- Main body of a cleanroom wall holder for a vacuum wand; 3,000 a year. Datum: wall z = 0, low end y = 0 (up is +y), centre x = 0.
- Hangs on a 1 mm steel wall plate, 33.3 mm wide, or 35.5 mm across two ears at y 22.4 to 30.4. Its 10 mm tongue rises at 45° to y 46.6, z 12.5. Its low flange tip is at y 11.1, z 7.5.
- An M3 × 10 lock screw along y at z 5 runs in a brass bush, 4 × 5.7 mm; its tip ends at y 12.5, under that flange.
- A red insert enters from the top: a 12.3 mm strip on a floor that falls 0.5° toward the top from z 18 at y 0, and wings from y 22, 20.6 mm wide, opening 2.5° a side, 24.1 mm high, tops climbing 5.5° from that floor. A 2.2 mm screw holds it from behind at y 14.
- The wand's 12.5 mm tail enters from the front.
- Loads: 50 N down on the wings' ends or 50 N outward; 35 N lasting between tongue and screw.
- Static-dissipative, wipeable, within 45 × 60 × 55 mm.

The body must carry a lasting spring force, drain static and stay light, so I mould it in dissipative polycarbonate and core it from the back. Outer walls are 2 mm, or 1 mm in the rim's shallow recess for the plate's ears; some hidden ones are thinner, down to 1.2 mm beside the ledge.

Two cheeks leave a 13 mm slot, 0.5 mm more than the tail. Pockets in the cheeks, 21 mm across the pair at the closed end, take the wings under lips about 2 mm thick. Their ends carry the 50 N tug.

A 45° ledge reaches 1.8 mm under the tongue, so the weight also draws the body to the wall. Contact is about 10 × 2.5 mm: with the lasting force added in full, (50 + 35) N × 1.41 / 25 mm² = 4.8 MPa. Two arched ribs under the floor link the ledge to the low end, where the bush sits, and take the lasting force past the inside corners.

The mould parts at the rim, with one slide for the pockets and one for the counterbore. Wells in the slot's floor, with 3° of draft, form the ledge without another slide; the insert hides them.

CAD program (CadQuery, mm):

```python
"""Body."""

import cadquery as cq
from math import cos, pi, radians, sin, tan


def rise(angle):
    return tan(radians(angle))


WIDTH, LENGTH, HEIGHT = 38, 51, 46
PEAK_Z = HEIGHT + 0.5  # the nose before it is rounded
TOE_Z, SLOPE = 19, 50  # height of the low end, and the angle of the long slope
TILT = 5  # of the top, the tall end and the insert's groove for the wand
TOE_R, KNEE_R = 5.5, 20  # blends at the foot and the head of the slope
EDGE_R, CROWN_R = 5, 10  # the cheeks' outer edges, along the slope and along the top
SLOT_W, SLOT_EDGE_R, FLOOR_Z = 13, 0.5, 18
SLOT_Z, SLOT_DRAFT = 37, 0.5  # SLOT_W holds at this height, and within 0.2 from z 26 to the top of the lips
LEAD_IN_Y, LEAD_IN, LEAD_IN_R, MOUTH_W = 43, 2, 2, 22  # the lips are cut back toward the mouth, and end blunt
NOTCH_Y, NOTCH_Z, ARCH_R = 4, 7.5, 5.5
LOCK_Z, COUNTERBORE_D = 5, 6.5
WALL, HIDDEN_WALL, RIB = 2, 1.5, 1.2
DRAFT, SHUT_OFF = 1, 3  # on plastic, and where the mould's halves meet
CORE_TOP = 40  # of the coring beside the pocket
FLOOR_FALL = 0.5
FLOOR = cq.Location((0, 0, FLOOR_Z), (1, 0, 0), -FLOOR_FALL)
MOUTH = LENGTH - FLOOR_Z * rise(TILT)
POCKET_START, POCKET_H, POCKET_R = 22, 24.3, 3.5
POCKET_W, POCKET_TAPER, POCKET_EDGE_R = 21, 2.5, 1.5  # at the closed end; it opens by this angle a side
BOSS_Y, BOSS_D, FLOOR_HOLE_D, PAD = 14, 5.5, 2.8, 0.4
BOSS = cq.Location((0, BOSS_Y, 0), (1, 0, 0), TILT + FLOOR_FALL)  # the insert's screw boss, square to its groove, as the insert leaves its mould
HEAD_SEAT = FLOOR * BOSS * cq.Location((0, 0, -WALL - PAD))
LOCK_D = 3
LOCK_L = 10
POINT = 1 / 8  # the chamfer at a screw's tip, in diameters
BUSH_Y, BUSH_D, BUSH_L = 2.5, 4, 5.7  # the lock screw's brass heat-set insert
BUSH_PROUD = 0.2  # of the counterbore's floor: the head seats on brass, at 0.4 N m, and clamps no plastic
SPLAY = 45
TONGUE_Y, TONGUE_Z = 46.6, 12.5  # the lower edge of its tip
TONGUE_W = 10
TONGUE_PLAY = 0.8
FLANGE_Z = 7.5  # of the low flange's tip
LOW_BEND_Y = BUSH_Y + LOCK_L + (LOCK_Z + LOCK_D * (0.5 - POINT)) / rise(SPLAY)
HIGH_BEND_Y = TONGUE_Y - TONGUE_Z / rise(SPLAY)
FLANGE_Y = LOW_BEND_Y - FLANGE_Z / rise(SPLAY)
TONGUE = cq.Location((0, TONGUE_Y, TONGUE_Z), (1, 0, 0), SPLAY)
LEDGE, LOCK_BOSS_W = 1.8, 9.5  # the ledge's reach under the tongue; the bush's boss, at the slot's floor
WALL_HOLE_Y = (LOW_BEND_Y + HIGH_BEND_Y) / 2
EAR_L = 8
RECESS_H = 1.1
LIFT = FLANGE_Y - BUSH_Y - BUSH_L - (FLANGE_Z - LOCK_Z) * rise(SHUT_OFF)  # the body slides up until the bush's boss meets the low flange
TIE_LOW_X, TIE_HIGH_X = 6, 5.5  # the inner faces of the arched ribs, at the low end and at the ledge
TIE_START, TIE_END, TIE_Z, TIE_R = 12.5, 38, 14, 15  # their crown and its blends; the haunches clear the plate's flanges


def polygon(corners, radius=0, above=-LENGTH):
    """A closed outline; with a radius, its corners above a height are rounded."""
    face = cq.Face.makeFromWires(cq.Wire.makePolygon([cq.Vector(*c) for c in corners], close=True))
    if radius:
        face = face.fillet2D(radius, [v for v in face.Vertices() if v.Center().z > above])
    return face.outerWire()


def drafted(corners, z, height, angle, radius=0):
    """A block that starts from an outline at z, and narrows by an angle over its height."""
    outline = polygon(corners, radius)
    tip = outline.offset2D(-abs(height) * rise(angle), "intersection")[0].moved(cq.Location((0, 0, height)))
    return cq.Workplane(obj=cq.Solid.makeLoft([outline, tip], True).moved(cq.Location((0, 0, z))))


def flanks(width, z, lean):
    """A long block, this wide at this height, whose sides lean outward."""
    bottom, top = -LENGTH, 2 * LENGTH
    low, high = (width / 2 + (end - z) * rise(lean) for end in (bottom, top))
    return (
        cq.Workplane("XZ")
        .polyline([(-low, bottom), (low, bottom), (high, top), (-high, top)])
        .close()
        .extrude(2 * LENGTH, both=True)
    )


def above(place):
    """The space on the upper side of a plane."""
    return cq.Workplane("XY").rect(4 * LENGTH, 4 * LENGTH).extrude(2 * LENGTH).val().moved(place)


def outward(heading):
    """The unit normal on the left of a heading."""
    return cq.Vector(-sin(radians(heading)), cos(radians(heading)))


def within(corner, before, after, depth):
    """The point this deep inside both edges that meet at a corner, given their headings."""
    return corner - (outward(before) + outward(after)) * (depth / (1 + cos(radians(before - after))))


def hull(inset=0):
    """The body's outer form, reaching below the rim; with an inset, the inside of its wall."""
    def half_width(z):
        return WIDTH / 2 - inset - z * rise(DRAFT)

    low = -2 * WALL
    toe, peak = cq.Vector(TOE_Z * rise(DRAFT), TOE_Z), cq.Vector(LENGTH - PEAK_Z * rise(TILT), PEAK_Z)
    run = (peak.y - toe.y - (peak.x - toe.x) * rise(TILT)) / (rise(SLOPE) - rise(TILT))
    knee = toe + cq.Vector(run, run * rise(SLOPE))
    up, down, back = 90 - DRAFT, TILT - 90, 180  # headings of the low end, the tall end and the bottom

    toe_hub = within(toe, up, SLOPE, TOE_R)
    toe_arc = [toe_hub + outward(a) * (TOE_R - inset) for a in (up, (up + SLOPE) / 2, SLOPE)]
    hub = within(knee, SLOPE, TILT, KNEE_R)
    foot, head = [hub + outward(a) * (KNEE_R - inset) for a in (SLOPE, TILT)]
    root = [hub + (p - hub) * 0.1 for p in (foot, head)]
    form = (
        cq.Workplane("YZ")
        .moveTo(toe_arc[0].x, toe_arc[0].y)
        .threePointArc(toe_arc[1], toe_arc[2])
        .polyline(
            [
                foot,
                root[0],
                root[1],
                head,
                within(peak, TILT, down, inset),
                within(cq.Vector(LENGTH - low * rise(TILT), low), down, back, inset),
                within(cq.Vector(low * rise(DRAFT), low), back, up, inset),
            ],
            includeCurrent=True,
        )
        .close()
        .extrude(WIDTH, both=True)
        .intersect(flanks(WIDTH - 2 * inset, 0, -DRAFT))
    )
    form = form.faces(">Z").edges("not |X").fillet(CROWN_R - inset)
    form = form.edges("not |X").filter(lambda e: e.Center().y < foot.x).fillet(EDGE_R - inset)
    form = form.faces(">Y").edges("not <Z").fillet(EDGE_R - inset)

    # Round the knee, the edge radius grows from EDGE_R to CROWN_R.
    first, last = [
        form.faces(cq.selectors.NearestToPointSelector((0, (hub.x + p.x) / 2, (hub.y + p.y) / 2))).val().outerWire()
        for p in (foot, head)
    ]
    sections = [first]
    for t in (k / 7 for k in range(1, 7)):
        inner = root[0] + (root[1] - root[0]) * t
        outer = hub + outward(SLOPE + (TILT - SLOPE) * t) * (KNEE_R - inset)
        corners = [(s * half_width(p.y), p.x, p.y) for s, p in ((-1, inner), (1, inner), (1, outer), (-1, outer))]
        radius = EDGE_R - inset + (CROWN_R - EDGE_R) * sin(t * pi / 2) ** 2
        sections.append(polygon(corners, radius, (inner.y + outer.y) / 2))
    sections.append(last)
    return form.union(cq.Solid.makeLoft(sections))


def slot(grow=0):
    """The slot between the cheeks, with its notch at the low end; grown, the wall behind it."""
    floor_z, step = FLOOR_Z - grow, NOTCH_Y + grow
    lip = step + (floor_z - NOTCH_Z) * rise(DRAFT)
    bottom = -WALL if grow else NOTCH_Z
    form = (
        cq.Workplane("YZ")
        .polyline(
            [
                (-1, bottom),
                (step - (NOTCH_Z - bottom) * rise(DRAFT), bottom),
                (lip, floor_z - lip * rise(FLOOR_FALL)),
                (LENGTH, floor_z - LENGTH * rise(FLOOR_FALL)),
                (LENGTH, PEAK_Z),
                (-1, PEAK_Z),
            ]
        )
        .close()
        .extrude(WIDTH, both=True)
        .intersect(flanks(SLOT_W + 2 * grow, SLOT_Z, DRAFT if grow else SLOT_DRAFT))
    )
    if grow:  # cored out on both sides of the lock screw's boss
        cores = cq.Sketch().rarray(SLOT_W + COUNTERBORE_D + 2 * grow, 1, 2, 1).trapezoid(SLOT_W, FLOOR_Z, 90 - DRAFT)
        core = cq.Workplane("XZ", origin=(0, -1, NOTCH_Z - grow - FLOOR_Z / 2)).placeSketch(cores)
    else:  # the arch over the lock screw
        core = cq.Workplane("XZ", origin=(0, -1, LOCK_Z)).circle(ARCH_R)
    return form.cut(core.extrude(-2 * step))


def lead_in():
    """The flare in the lips that guides the wand into the slot."""
    half, end = MOUTH_W / 2, LEAD_IN_Y + LEAD_IN
    apex = end - LEAD_IN * MOUTH_W / (MOUTH_W - SLOT_W)
    plan = [(0, apex), (half, end), (half, 2 * LENGTH), (-half, 2 * LENGTH), (-half, end)]
    return drafted(plan, PEAK_Z, -POCKET_H, DRAFT, LEAD_IN_R)


def pocket():
    """The pocket under the cheeks' lips, which opens toward the tall end."""
    end = MOUTH + 10
    sections = []
    for y, lean in ((POCKET_START, DRAFT), (end, 0)):
        run = y - POCKET_START
        half = POCKET_W / 2 + run * rise(POCKET_TAPER)
        height = POCKET_H + run * rise(TILT + FLOOR_FALL)
        top = half - height * rise(DRAFT)
        top_y, top_z = y + height * sin(radians(lean)), height * cos(radians(lean))
        sections.append(polygon([(-half, y, 0), (half, y, 0), (top, top_y, top_z), (-top, top_y, top_z)]))
    return (
        cq.Workplane(obj=cq.Solid.makeLoft(sections, True))
        .edges(cq.selectors.NearestToPointSelector((0, POCKET_START, POCKET_H)))
        .fillet(POCKET_R)
        .edges()
        .filter(lambda e: abs(e.Center().x) > 1 and e.Center().z > 1 and e.Center().y < end - 1)
        .fillet(POCKET_EDGE_R)
    )


def pocket_wall():
    """The wall round the pocket, whose sides run along those of the pocket."""
    start, end = POCKET_START - WALL, LENGTH + CROWN_R
    near, far = (POCKET_W / 2 + HIDDEN_WALL + (y - POCKET_START) * rise(POCKET_TAPER) for y in (start, end))
    plan = [(-near, start), (near, start), (far, end), (-far, end)]
    return drafted(plan, -WALL, PEAK_Z, -DRAFT, POCKET_EDGE_R + WALL).faces("<Z").edges().fillet(WALL)


def post(width, start, end, foot):
    """A tapered block that reaches from the slot's floor down to a plane."""
    plan = [(-width / 2, start), (width / 2, start), (width / 2, end), (-width / 2, end)]
    return drafted(plan, FLOOR_Z, -FLOOR_Z, SHUT_OFF).intersect(above(foot))


def lock_boss():
    """The block that carries the bush, and the well that cores it from above."""
    end = BUSH_Y + BUSH_L + (FLOOR_Z - LOCK_Z) * rise(SHUT_OFF)
    return (post(LOCK_BOSS_W, NOTCH_Y, end, cq.Location((0, 0, LOCK_Z - BUSH_D))),
            post(LOCK_BOSS_W, NOTCH_Y + HIDDEN_WALL, end, cq.Location((0, 0, LOCK_Z + BUSH_D))))


def hook():
    """The block inside the tall end, and the well that leaves of it a sloping ledge between two ribs."""
    width, start = TONGUE_W + 2 * TONGUE_PLAY, TONGUE_Y - LEDGE - (FLOOR_Z - TONGUE_Z + LEDGE) * rise(SHUT_OFF)
    return (post(width + 2 * RIB, start, LENGTH, cq.Location((0, 0, TONGUE_Z - LEDGE - RIB))),
            post(width, start, MOUTH - WALL, TONGUE))


def ties():
    """Two arched ribs under the slot's floor, which hold the low end and the ledge together against the plate's spring."""
    start, top, foot = NOTCH_Y + HIDDEN_WALL, FLOOR_Z - WALL / 2, TONGUE_Z - LEDGE - RIB
    plan = [(TIE_LOW_X, start), (TIE_LOW_X + WALL, start), (TIE_HIGH_X + HIDDEN_WALL, MOUTH), (TIE_HIGH_X, MOUTH)]
    tie = drafted(plan, top, -top, DRAFT)
    arch = (
        cq.Workplane("YZ")
        .polyline(
            [
                (start, 0),
                (LENGTH, 0),
                (LENGTH, foot),
                (TONGUE_Y - LEDGE, foot),
                (TIE_END, TIE_Z),
                (TIE_START, TIE_Z),
                (start, NOTCH_Z - WALL),
            ]
        )
        .close()
        .extrude(WIDTH, both=True)
        .edges("|X and >Z")
        .fillet(TIE_R)
    )
    return tie.union(tie.mirror("YZ")).cut(arch)


def counterbore():
    """The stepped hole for the lock screw's head and its bush."""
    end, depth, through = -1, BUSH_Y + BUSH_PROUD, BUSH_Y + BUSH_L + 1
    return (
        cq.Workplane("XY", origin=(0, 0, LOCK_Z))
        .polyline(
            [
                (0, end),
                (COUNTERBORE_D / 2 + (depth - end) * rise(DRAFT), end),
                (COUNTERBORE_D / 2, depth),
                (BUSH_D / 2, depth),
                (BUSH_D / 2, through),
                (0, through),
            ]
        )
        .close()
        .revolve(360, (0, 0, 0), (0, 1, 0))
    )


def floor_hole():
    """The hole for the insert screw, along the mould's pull."""
    centre = (FLOOR * BOSS * cq.Location((0, 0, -WALL / 2))).toTuple()[0]
    return cq.Workplane("XY", origin=centre).cylinder(2 * WALL, FLOOR_HOLE_D / 2)


def coring():
    """The hollow in the body's back, which reaches up into the cheeks."""
    form = hull(WALL)
    for wall in (slot(WALL), lock_boss()[0], hook()[0], ties(), pocket_wall().val().moved(FLOOR)):
        form = form.cut(wall)
    start, end = POCKET_START + WALL, POCKET_START + WALL + LENGTH
    roof = (
        cq.Workplane("YZ")
        .polyline(
            [
                (start, CORE_TOP),
                (end, CORE_TOP + LENGTH * rise(TILT + FLOOR_FALL)),
                (end, CORE_TOP + 2 * CROWN_R),
                (start - CROWN_R * rise(DRAFT), CORE_TOP + CROWN_R),
            ]
        )
        .close()
        .extrude(WIDTH / 2, both=True)
    )
    # a pad for the insert screw's head
    pad = cq.Solid.makeCone(BOSS_D / 2, BOSS_D / 2 + WALL / 2, WALL / 2).moved(HEAD_SEAT)
    # the rim's recess for the plate's ears
    recess = (
        cq.Workplane("XY", origin=(0, WALL_HOLE_Y - LIFT / 2, 0))
        .rect(WIDTH - WALL, EAR_L + 2 * LIFT)
        .extrude(RECESS_H, taper=DRAFT)
    )
    return form.cut(roof).cut(pad).union(recess)


outside = hull()
skin = outside.shells().val()
hollows = [pocket().val().moved(FLOOR), coring(), lock_boss()[1], hook()[1], counterbore(), floor_hole()]

body = outside.cut(slot()).cut(lead_in())
cheeks = body.faces().filter(lambda f: f.Center().x * f.normalAt().normalized().x < -1)
rims = cheeks.edges().filter(
    lambda e: e.Center().y < MOUTH - SLOT_EDGE_R
    and skin.distance(cq.Vertex.makeVertex(*e.positionAt(0.5).toTuple())) < 0.01
)
body = rims.fillet(SLOT_EDGE_R)
for hollow in hollows:
    body = body.cut(hollow)

result = body.intersect(above(cq.Location((0, 0, 0))))
```
